A locking bolt for welding tables holds two stacked stops from above. Its spindle, wanted here, spreads five 10 mm balls under the table.

The datum is the bolt body's seat on the upper stop. The body is tapped M20 x 1.5 from 2.5 mm above the seat to 21 mm below, behind a plain mouth 21 mm across; an 18.5 mm bore continues to 82.5 mm below. Ball centres lie 76.35 mm below the seat. They stand 11.3 mm from the axis when locked and must retreat to 8.7 mm for release. A further 1.4 mm of spindle travel should remain after locking, ending on the body's top, 14 mm above the seat.

A keeper screw ends the return travel. Its 4 mm dog lies 7 mm above the seat and stops 7.5 mm from the axis.

The user turns the spindle by hand, then with a 10 mm hexagon key: 10 N m normally, 28 N m at worst. The setting must hold by itself amid dust and spatter. Yearly need: 600.

Turning the spindle must move each ball 2.6 mm. A cone of 35° a side does that in 3.75 mm, or two and a half turns of the M20 x 1.5 thread. The thread's lead angle is only about 1.4°, so friction holds the setting.

The cone runs from 17.8 to 8 mm across. The balls touch it where it is between 9.2 and 16.4 mm across, so they never leave it. The 17.8 mm nose passes through the tapped bore.

Above the 18 mm long thread, a 14 mm neck clears the keeper's dog by 0.5 mm. On the way back, the thread's shoulder meets the dog after 3.75 mm.

The head is 40 mm across for the hand and 10 mm high; its rim is knurled on the lathe and drawn plain. Its socket measures 10.1 mm across flats and is 8 mm deep; a 10.3 mm pilot goes 2 mm deeper for the broach's chips. Where the pilot meets the neck, 28,000 N mm / 381 mm³ = 73 MPa in torsion.

16MnCr5 is turned from bar. The cone is case-hardened against the balls, and the thread stays soft.

The part in build123d (millimetres):

```python
"""Long spindle, screwed in until the balls lock. z = 0 is the body's seat, and z runs toward the tip, down in use."""

from math import radians, sin, sqrt, tan
from build123d import *

BORE = 28.05
PLATE = 25
BALL_SEAT = 3  # chamfer under the table's bore, on which the balls pull
STOP_T = 25
LONG_GRIP = PLATE + 2 * STOP_T
COLLAR_H = 14
BOLT_EDGE = 1
HEAD_D = 40
HEAD_H = 10
HEAD_GAP = 1.4
BOLT_HEAD = HEAD_H + HEAD_GAP + COLLAR_H
BOLT_THREAD = 20
BOLT_PITCH = 1.5
DRILL_POINT = 140
BALL_D = 10
BALL_OVER = 1.35
BALL_OUT = BORE / 2 + BALL_SEAT + BALL_OVER - BALL_D / sqrt(2)  # radius of the balls' centres when locked
NOSE_D, CONE_ANGLE, CONE_TIP_D = 17.8, 35, 8  # 1 mm of draw is left when the balls meet their seat
NECK_D, SPINDLE_THREAD_L = 14, 18
SOCKET_AF, SOCKET_DEPTH, PILOT_D, PILOT_DEPTH = 10.1, 8, 10.3, 10  # for an ISO 2936 key 10
DOG_D = 4
KEEPER_Z = -COLLAR_H / 2
RELEASE = 2.5 * BOLT_PITCH  # two and a half turns back sink the balls
NECK_END = KEEPER_Z + DOG_D / 2 + RELEASE
SPINDLE_THREAD = (NECK_END, NECK_END + SPINDLE_THREAD_L)


def point_height(d):
    """Of a drill's point."""
    return d / 2 / tan(radians(DRILL_POINT / 2))


def cone_z(grip, d):
    """Where the cone is d across when it holds the balls in their seat."""
    angle = radians(CONE_ANGLE)
    return grip + BALL_OVER - BALL_D / 2 / sin(angle) + (BALL_OUT - d / 2) / tan(angle)


grip = LONG_GRIP
head_d = HEAD_D

neck, thread, nose = NECK_D / 2, BOLT_THREAD / 2, NOSE_D / 2
start, end = SPINDLE_THREAD
lead, tip = thread - nose, cone_z(grip, CONE_TIP_D)
with BuildPart() as screw:
    with BuildSketch(Plane.XZ) as section:
        with Locations((0, -BOLT_HEAD)):
            Rectangle(head_d / 2, HEAD_H, align=Align.MIN)
        chamfer(section.vertices().group_by(Axis.X)[-1], BOLT_EDGE)
        Polygon((0, -BOLT_HEAD), (neck, -BOLT_HEAD), (neck, start), (thread, start), (thread, end - lead), (nose, end),
                (nose, cone_z(grip, NOSE_D)), (CONE_TIP_D / 2, tip), (0, tip), align=None)
        with Locations((0, -BOLT_HEAD)):
            Polygon((0, 0), (PILOT_D / 2, 0), (PILOT_D / 2, PILOT_DEPTH), (0, PILOT_DEPTH + point_height(PILOT_D)),
                    align=None, mode=Mode.SUBTRACT)
    revolve(axis=Axis.Z)
    with BuildSketch(Plane.XY.offset(-BOLT_HEAD)):
        RegularPolygon(SOCKET_AF / 2, 6, major_radius=False)
    extrude(amount=SOCKET_DEPTH, mode=Mode.SUBTRACT)

result = screw.part
```
